The two handles of a small bolt cutter turn on this pin, each by 17°, and pull on it against each other with up to 2.24 kN. Measured from the tool's middle plane, it passes four steel ears, at 2.1 to 4.1 mm and 4.3 to 6.3 mm on both sides, belonging alternately to one handle and the other; all have 5 mm holes except the lowest, which has a 4 mm one. A spring coil with a bore of 10.5 mm hooks round it in the middle, the tool may reach 10 mm from the middle plane on either side, and 100,000 pins are used each year.

Three ears and a spring must stay free on a pin that can't fall out, so I fix it to the lowest ear alone. The 4.9 mm journal is 10.6 mm long and stands with its shoulder on that ear; a 4 mm tenon passes through and is spun over to 6.5 mm.

The handles' pull crosses the pin in two places, one in each pair of ears. The lower pair loads the tenon: 1,120 N over 12.6 mm² gives 89 MPa, so unhardened 23MnB4 is enough, and its tail spins easily.

The stack already reaches 6.3 mm from the middle, so the heads are kept low. The upper one is 7 mm wide and 2.2 mm high and ends at 8.5 mm; the spun one is 1.7 mm high and ends at 8.0 mm. Cold heading makes head and shoulder without machining.

CAD program (CadQuery, mm):

```python
"""Centre rivet."""

import math

import cadquery as cq

JAW_T = 4
HOLE_D = 5
RIVET_PLAY = 0.1
SHEET = 2
GAP = JAW_T + 0.2  # inside the channel
WALL_Z = GAP / 2 + SHEET
EAR_LIFT = SHEET + 0.2
TENON = 4
CENTRE_RIVET = (HOLE_D, TENON, 2 * (WALL_Z + EAR_LIFT), SHEET, 0, 7, 2.2)
RIM = 0.5
SET_SPREAD, SET_H = 2.5, 1.7  # the heads that are spun on underneath


def rivet_head(z, d, h):
    """A round head that stands on z."""
    rim = z + (RIM if h > 0 else -RIM)
    rise = z + h - rim
    r = ((d / 2) ** 2 + rise**2) / (2 * rise)  # negative for a head that points down
    half = math.atan(rise / (d / 2))
    mid = (r * math.sin(half), z + h - r + r * math.cos(half))
    return (
        cq.Workplane("XZ")
        .moveTo(0, z + h)
        .lineTo(0, z)
        .lineTo(d / 2, z)
        .lineTo(d / 2, rim)
        .threePointArc(mid, (0, z + h))
        .close()
        .revolve(360, (0, 0, 0), (0, 1, 0))
    )


def rivet(hole, tenon, grip, below, above, head_d, head_h):
    body = (
        cq.Workplane("XY", origin=(0, 0, below - grip / 2))
        .circle((hole - RIVET_PLAY) / 2)
        .extrude(grip - below - above)
    )
    return (
        cq.Workplane("XY")
        .cylinder(grip, tenon / 2)
        .union(body)
        .union(rivet_head(grip / 2, head_d, head_h))
        .union(rivet_head(-grip / 2, tenon + SET_SPREAD, -SET_H))
    )


result = rivet(*CENTRE_RIVET)
```
